- Holds one ultrasonic sensor in a hole of a robot's curved wall, from inside.
- Datum: the wall's outer face at the sensor's centre. The wall is 2 mm thick, with an inside radius of 228 mm.
- Sensor: body 17.7 mm across in its rubber sleeve, 6 g, ending 12.3 mm behind the datum, with a cable socket in its back. Its collar is 20.1 mm across and lies from 2.3 to 3.8 mm behind the datum.
- One M3 stud is welded to the wall 16 mm below the sensor. It reaches 18 mm behind the datum; its flange is 4.5 mm across and 1 mm high.
- The sensor must neither fall inward nor rattle, and must come out for replacement.
- 400 a year; dry indoor air.

The holder has to match a curved wall and trap a thin collar. At 400 a year a mould isn't worth its cost, and printing in nylon powder gives the curve and both stepped holes without supports.

It is a saddle, 26 mm wide and 35 mm high, whose front follows the wall's 228 mm radius. Its back lies 10 mm behind the datum, so the piece is 8 mm thick in the middle and the sensor's socket stays free.

The sensor passes through an 18.3 mm bore. In front, a 20.7 mm recess ends 3.3 mm behind the datum, 0.5 mm short of the collar's back, so the collar is caught between wall and step. That keeps the sensor from falling inward, and from rattling too. A recess that ended exactly at the collar's back would leave it just under 0.1 mm of play, with nothing pressing on it, and powder printing can add some 0.2 mm to that. With the shallower recess the stud's nut squeezes the sleeve's collar by about 0.4 mm at its sides, and still by 0.2 mm where printing has added its play.

One stud is enough for a 6 g sensor, since the sensor itself sits in the wall's hole and stops the saddle from turning. The stud's hole is 3.6 mm, with a 5 mm recess for its weld flange, so the saddle seats on the wall.

The part in CadQuery (millimetres):

```python
"""Sonar holder."""

import cadquery as cq

BODY_R = 230
SHEET_T = 2  # aluminium sheet
WALL_R = BODY_R - SHEET_T
SONAR_PORT = 18
SINGLE_STUD = -16
HOLDER_W = 26
HOLDER_BACK = 10
COLLAR_T = 1.5
COLLAR_RIM = 1.2
COLLAR_NIP = 0.5  # the recess ends this far short of the collar's back, so that the nut squeezes the collar
SENSOR_FACE = 0.3
ports = [(0, SONAR_PORT)]
studs = [SINGLE_STUD]

top = ports[0][1] / 2 + 4
bottom = min(ports[-1][0] - ports[-1][1] / 2 - 4, studs[-1] - 6)
wall = cq.Workplane("XY").center(0, BODY_R).circle(WALL_R).extrude(top - bottom, both=True)
saddle = (
    cq.Workplane("XZ")
    .center(0, (top + bottom) / 2)
    .rect(HOLDER_W, top - bottom)
    .extrude(-HOLDER_BACK)
    .edges("|Y")
    .fillet(4)
    .intersect(wall)
)
for z, d in ports:
    saddle = (
        saddle.copyWorkplane(cq.Workplane("XZ"))
        .pushPoints([(0, z)])
        .cboreHole(d + 0.3, d + 2 * COLLAR_RIM + 0.3, SHEET_T + SENSOR_FACE + COLLAR_T - COLLAR_NIP)
    )
saddle = (
    saddle.copyWorkplane(cq.Workplane("XZ"))
    .pushPoints([(0, z) for z in studs])
    .cboreHole(3.6, 5, SHEET_T + 1.4)
)

result = saddle
```
